- The job: hold a rear motor far behind the body of a quadcopter, against 40 N of upward thrust.
- Datum: motor axis, x outward along the arm, y to its left seen from above, left-hand arm, in mm.
- Motor face: four M3 on a 19 circle, at 45° to the arm; the shaft end is 7 across.
- Plates above and below grip the root to 6.3 outboard of an M3 screw at (-182, 0). Inboard of it their grip turns by 6.5°, to 46° behind abeam.
- A board screw, M3, passes at (-221.6, -0.5), or an M2 one at (-229, 0.5). It stays in place while the arm is exchanged.
- The craft's centre plane crosses the axis at x = -246, leaning 52.5° from square; the opposite arm lies beyond.
- A tip protector hooks behind an edge at x = 15.8.
- One spare fits either side; 600 a year.

With 176 mm from motor to plates, stiffness matters more than strength. In 6 mm glass-epoxy, 12 mm wide, the stress at the plate edge is 40 x 176/72 = 98 MPa, a third of what the laminate bears. The tip rises 40 x 176³/(3 x 22,000 x 216) = 15 mm at full thrust. I accept that softness for a tough, plain routed part.

The board screw must stay, so the root is a fork. A 3.6 mm slot, open towards the centre, lets the arm slide outward off the screw.

Because the root turns 6.5°, the screw lies 5 mm off its middle. The slot therefore leaves an unbroken strip 9.2 mm wide on one side, and I widen the other side for a 4.2 mm tine. Radii of 30 mm ease the bend.

The arm is flat with through holes only, so turned over it fits the other side.

The model, in build123d:

```python
"""Rear arm. Turned over, it serves on the right. Its root is slotted, so that it slides out with the board stack left in place."""

from math import cos, dist, radians, sin, tan
from build123d import *

ARM_T = 6
BASE_T = 3
BUTTON_H = 1.65  # the frame stands on the heads of the screws under its base plate
DECK = BUTTON_H + BASE_T  # top face of the base plate; upright pieces are measured from it
M3_HOLE = 3.2
STACK_M3 = 30.5
STACK_Y = -6.5
ARM_W = 12
ROOT_X = 39  # outer root screws
REAR = dict(root_y=40.5, root_sweep=46, sweep=52.5, length=182)
ROOT_GAP = 0.2  # left and right roots meet on the centre line
ROOT_SLOT_W, ROOT_TINE_W, ROOT_TINE_L, ROOT_SHOULDER_X = 3.6, 4.2, 11, 19.5  # the rear root forks round its stack screw
MOTOR_CIRCLE, MOTOR_RELIEF = 19, 7.5  # M3 motor face, 19 mm between opposite holes
MOTOR_PAD = [(-12.4, ARM_W / 2, 6), (-6.4, 11.2, 3.6), (0, 6.5, 5), (6.4, 11.2, 3.4), (10.6, 7.9, 8), (17.6, 4.2, 4), (20.8, 0, 3)]
TIP_WINDOW_END = 15.8
TIP_WINDOW = [(6.3, 0, 1.75), (10.5, 3.4, 1.75), (TIP_WINDOW_END, 2.1, 1.75)]


def outline(corners, plane=Plane.XY):
    with BuildSketch(plane) as sketch:
        with BuildLine():
            Polyline([c[:2] for c in corners], close=True)
        make_face()
        for radius in sorted({c[2] for c in corners if len(c) > 2}):
            spots = [c[:2] for c in corners if c[2:] == (radius,)]
            fillet(sketch.vertices().filter_by(lambda v: any(dist((v.X, v.Y), spot) < 0.001 for spot in spots)), radius)
    return sketch.sketch


def across_x(half):
    """A whole outline from its half at y >= 0."""
    return half + [(x, -y, *rest) for x, y, *rest in reversed(half) if y]


def pairs(points):
    return [(side * x, y) for x, y in points for side in (1, -1)]


def square(side, y):
    return pairs([(side / 2, y - side / 2), (side / 2, y + side / 2)])


def on_root(arm, along, across=0):
    """A point of the left arm's root, measured from its outer screw."""
    a = radians(arm["root_sweep"])
    return ROOT_X + along * cos(a) - across * sin(a), arm["root_y"] + along * sin(a) + across * cos(a)


def root_at(arm, x, across=0):
    """Where a line along the left arm's root passes x."""
    a = radians(arm["root_sweep"])
    return on_root(arm, (x - ROOT_X + across * sin(a)) / cos(a), across)


def motor_at(arm):
    a = radians(arm["sweep"])
    return ROOT_X + arm["length"] * cos(a), arm["root_y"] + arm["length"] * sin(a)


STACK_REAR = square(STACK_M3, STACK_Y)[2:]


def arm_place(arm, z=DECK):
    return Pos(*motor_at(arm), z) * Rot(0, 0, arm["sweep"])


def on_arm(arm, x, y, *rest):
    """A point of the frame's left side in the arm's own coordinates."""
    return (*tuple((arm_place(arm, 0).inverse() * Pos(x, y)).position)[:2], *rest)


def arm_from_root(arm, root, holes):
    """An arm from the corners and holes of its root as they lie on the frame's left side."""
    with BuildPart() as part:
        extrude(outline(across_x(MOTOR_PAD) + [on_arm(arm, *corner) for corner in root]), ARM_T, dir=(0, 0, 1))
        extrude(outline(across_x(TIP_WINDOW)), ARM_T, dir=(0, 0, 1), mode=Mode.SUBTRACT)
        Hole(MOTOR_RELIEF / 2)
        with PolarLocations(MOTOR_CIRCLE / 2, 4, 45):
            Hole(M3_HOLE / 2)
        with Locations([on_arm(arm, *at) for at in holes]):
            Hole(M3_HOLE / 2)
    return part.part


w, slot = ARM_W / 2, ROOT_SLOT_W / 2
knee = w * tan(radians(REAR["sweep"] - REAR["root_sweep"]) / 2)
along, across, _ = (Vector(STACK_REAR[0]) - Vector(on_root(REAR, 0))).rotate(Axis.Z, -REAR["root_sweep"])
tine_side, tine_end = across - slot - ROOT_TINE_W, along - ROOT_TINE_L
root = [(*on_root(REAR, knee, -w), 30), (*root_at(REAR, ROOT_SHOULDER_X, -w), 4), (*root_at(REAR, ROOT_SHOULDER_X, tine_side), 3),
        *[(*on_root(REAR, tine_end, side), 1.5) for side in (tine_side, across - slot)],
        *[(*on_root(REAR, along + slot, across + side), 1.75) for side in (-slot, slot)],
        *[(*root_at(REAR, ROOT_GAP / 2, side), 1) for side in (across + slot, w)], (*on_root(REAR, -knee, w), 30)]

result = arm_from_root(REAR, root, [on_root(REAR, 0)])
```
